Please design the cover for the right-hand end of a sheet metal brake's bed. It closes the hinge and keeps the leaf and the hinge's plastic liner from wandering out endwise.

The datum is the bed's end face; y runs back from the nose tip, z up from the bed's top.
- Screw port: 3.4 bore at y 5.5, z −29, for a 4.2 tapping screw.
- Behind it is an open triangular chamber with corners at (32.5, −12), (58, −41) and (42.5, −41), rounded 1.5, 1.5 and 2.
- The leaf's horn turns about (5.5, −4.5), between R10.7 and R17.3. It ends 1 inside the bed's end face.
- The bed's front is at y −13. Its top is level to y 29, then slopes to (63, −40).

Sheet slides over the top, so nothing may stand above z 0. The leaf nudges the cap sideways as it is lifted. The brake works outdoors, and 400 are needed a year.

Only light sideways pushes arrive here, but the leaf rubs on the cap, so it is black PA6. At 400 a year I mill it from plate and save a mould.

The plate is 3 thick. Its outline reaches from y −13 to 62 and from z −0.5 down to −43, so it covers the horn and the liner and stays 0.5 below the sheet.

One screw through a 4.5 hole holds it to the port. A single screw would let it turn, so a peg 5 high enters the triangular chamber. The peg follows the chamber's outline with 0.25 of play all round, which lets it drop in without fitting. Plate and peg are both straight-sided, so one end mill cuts them.

The part in CadQuery (millimetres):

```python
"""Right bed cap. Its origin is on the end of the bed. A screw holds it to the port, and a peg in the rear chamber keeps it from turning."""

import cadquery as cq

cap_t = 3
hinge_y = 5.5
bed_front = -13
rear_chamber = [(32.5, -12, 1.5), (58, -41, 1.5), (42.5, -41, 2)]
port_y = hinge_y
port_z = -29
cap_outline = [(-4, -0.5, 2), (28, -0.5, 6), (62, -39, 3), (62, -43, 2), (7, -43, 6), (bed_front, -24.5, 8), (bed_front, -11, 8)]
cap_hole, cap_peg_h, cap_peg_play = 4.5, 5, 0.25


def round_corners(body, corners, play=0):
    """Round the edges along X nearest to the corners (y, z, radius), each radius less the play."""
    x = body.val().Center().x
    for y, z, radius in corners:
        corner = cq.selectors.NearestToPointSelector((x, y, z))
        body = body.edges("|X").edges(corner).fillet(radius - play)
    return body


peg = (
    cq.Workplane("YZ")
    .polyline([corner[:2] for corner in rear_chamber])
    .close()
    .offset2D(-cap_peg_play)
    .extrude(-cap_peg_h)
)
peg = round_corners(peg, rear_chamber, cap_peg_play)

cap = (
    cq.Workplane("YZ")
    .polyline([corner[:2] for corner in cap_outline])
    .close()
    .moveTo(port_y, port_z)
    .circle(cap_hole / 2)
    .extrude(cap_t)
)
cap = round_corners(cap, cap_outline)

result = cap.union(peg)
```
